- Centres the rotating bell of a direct-drive propeller motor and carries the propeller's lift into the bearings. 32,000 a year.
- Datum: underside of the lower bearing, z = 0, upward.
- Bearings: two 6001 (12 × 28 × 8), at z = 0 to 8 and 14 to 22, with a spacer between the inner rings.
- Bell: aluminium, 12 mm bore from z = 22 to 34, goes on from below. It turns the propeller through its own screws.
- Propeller plate: 3 mm thick, lies on the bell at z = 34 and is centred by a 16.2 mm hole.
- Below the bearings: a 15 mm washer under an M5 × 12 screw closes the stack.
- Lift up to 135 N; up to 3,200 rpm.
- Rain and spray reach the motor.

The bell pulls upward, so the shaft gets a 16 mm head above it. Lift then bears on a shoulder and doesn't depend on the press fit. The same head centres the propeller plate. It is 2.5 mm high, less than the plate's 3 mm, so the next part can lie flat on the plate.

Below the head the shaft has two ground diameters: 12.04 mm where the bell is pressed on, and 12.01 mm for the bearings. The lower end stops 0.3 mm inside the bearing's face, so the washer clamps the inner rings and not the shaft. The M5 thread is 13 mm deep. A lift of 135 N alone puts about 10 MPa on the screw.

Stainless 420 is turned from bar, hardened and then ground. It resists the spray, and the hardened seats stand up to pressing.

The part in OpenSCAD (millimetres):

```openscad
// Motor shaft. The underside of the lower bearing, z = 0 in the brief, lies at z = 21 here.

$fn = 96;
eps = 0.01;

POD_TOP = 21;
BELL_TOP = 55;
SHAFT_D = 12;
BEARING_TOP = 43;
PILOT_D = 16;
BEARING_SEAT = SHAFT_D + 0.01;

SHAFT_END = POD_TOP + 0.3;
SHAFT_HEAD = 2.5;
SHAFT_PRESS = 0.04;
SHAFT_TAP = 13;

r = BEARING_SEAT / 2;
tight = (SHAFT_D + SHAFT_PRESS) / 2;

// A profile of (radius, z) revolved about the z axis.
module turned(profile) {
    rotate_extrude() polygon(profile);
}

difference() {
    turned([
        [0, SHAFT_END],
        [r - 0.5, SHAFT_END],
        [r, SHAFT_END + 0.5],
        [r, BEARING_TOP + 1],
        [tight, BEARING_TOP + 1],
        [tight, BELL_TOP],
        [PILOT_D / 2, BELL_TOP],
        [PILOT_D / 2, BELL_TOP + SHAFT_HEAD - 0.5],
        [PILOT_D / 2 - 0.5, BELL_TOP + SHAFT_HEAD],
        [0, BELL_TOP + SHAFT_HEAD]
    ]);
    translate([0, 0, SHAFT_END])
        turned([
            [0, -eps],
            [2.5, -eps],
            [2.5, SHAFT_TAP],
            [2.1, SHAFT_TAP],
            [2.1, SHAFT_TAP + 3],
            [0, SHAFT_TAP + 3 + 2.1 / tan(59)]
        ]);
}
```
